A switch box stands above a valve actuator on a U-shaped bridge, and a foot at each end ties the bridge down. Distances in mm are from the pinion's axis, heights from the actuator's top face.

- Actuator: two M5 threads, 65 out and 30 apart, in a flat land 52 wide.
- Bridge leg: outer face 38 out, 46 wide, lower edge at height 12; two holes for M5, 24 apart at height 20.
- Bridges for other boxes, up to 100 over their legs, should fit too.
- At one end a 3 thick bracket lies on the foot from 50 outward, under the same M5 bolts. Its own slots let it move out by up to 8.
- Load: about 5 N a foot from box and bridge, 10 N more under the bracket (estimates).
- Damp plant air with some oil.
- 1,000 a year, one design for both ends.

With about 15 N at most to carry, the foot is mainly a matter of hole positions. An angle of 2 mm 304 sheet, laser-cut and bent once, needs no tool of its own and stands the damp unpainted.

The upright leg is 31 high, which leaves 8 of metal above the bridge's bolt holes. The base leg is 34 long and ends 72 from the axis, so a Ø10 washer on the bolt at 65 lies fully on it. Both legs are 46 wide, like the bridge, and stay inside the actuator's 52 land.

The base has slots 14 long between centres, with the bolts at their outer ends. The foot can therefore move out by 14, which takes bridges up to 76 + 28 = 104 over the legs. The bend's inside radius of 2 ends 42 from the axis, so the bracket that starts at 50 lies flat. With the foot right out, the radius ends at 56, so the bracket must then move out too, by at least 6 of its 8.

The part in build123d (millimetres):

```python
"""Bridge foot."""

from build123d import *

TOP_X = 130
TOP_Y = 30
TOP_M = 5
SHEET = 2
BRIDGE_W = 46
BRIDGE_HALF_L = 38
BRIDGE_FOOT_END, BRIDGE_FOOT_H, BRIDGE_BOLT_Z, BRIDGE_BOLT_Y, BRIDGE_M = 72, 31, 20, 24, 5
BRIDGE_SLOT = 14
SHEET_CORNER = 2
CLEARANCE = {3: 3.4, 4: 4.5, 5: 5.5, 6: 6.6, 8: 9, 10: 11, 16: 17.5}
UP = (Align.CENTER, Align.CENTER, Align.MIN)
CUT = Mode.SUBTRACT
TO_RIGHT = Rot(0, 90, 0)


def disc(d, z0, z1, mode=Mode.ADD):
    """A round boss, or with CUT a hole, between two heights."""
    with Locations((0, 0, min(z0, z1))):
        Cylinder(d / 2, abs(z1 - z0), align=UP, mode=mode)


def angle_section(toe, height, t):
    """A bent angle with its heel at the origin, one leg along +x and one upright."""
    with BuildSketch(Plane.XZ) as section:
        Polygon((0, 0), (toe, 0), (toe, t), (t, t), (t, height), (0, height), align=None)
        fillet(section.vertices().sort_by_distance((t, t, 0))[0], t)
        fillet(section.vertices().sort_by_distance((0, 0, 0))[0], 2 * t)
    return section.sketch


def leg_corners(angle):
    return angle.edges().filter_by(Axis.X).group_by(Axis.Z)[-1] + angle.edges().filter_by(Axis.Z).group_by(Axis.X)[-1]


with BuildPart() as foot:
    extrude(angle_section(BRIDGE_FOOT_END - BRIDGE_HALF_L, BRIDGE_FOOT_H, SHEET), BRIDGE_W / 2, both=True)
    fillet(leg_corners(foot), SHEET_CORNER)
    with BuildSketch():
        with Locations((TOP_X / 2 - BRIDGE_HALF_L - BRIDGE_SLOT / 2, 0)):
            with GridLocations(1, TOP_Y, 1, 2):
                SlotCenterToCenter(BRIDGE_SLOT, CLEARANCE[TOP_M])
    extrude(amount=SHEET, mode=CUT)
    with Locations(Pos(0, 0, BRIDGE_BOLT_Z) * TO_RIGHT):
        with GridLocations(1, BRIDGE_BOLT_Y, 1, 2):
            disc(CLEARANCE[BRIDGE_M], 0, SHEET, CUT)

result = foot.part
```
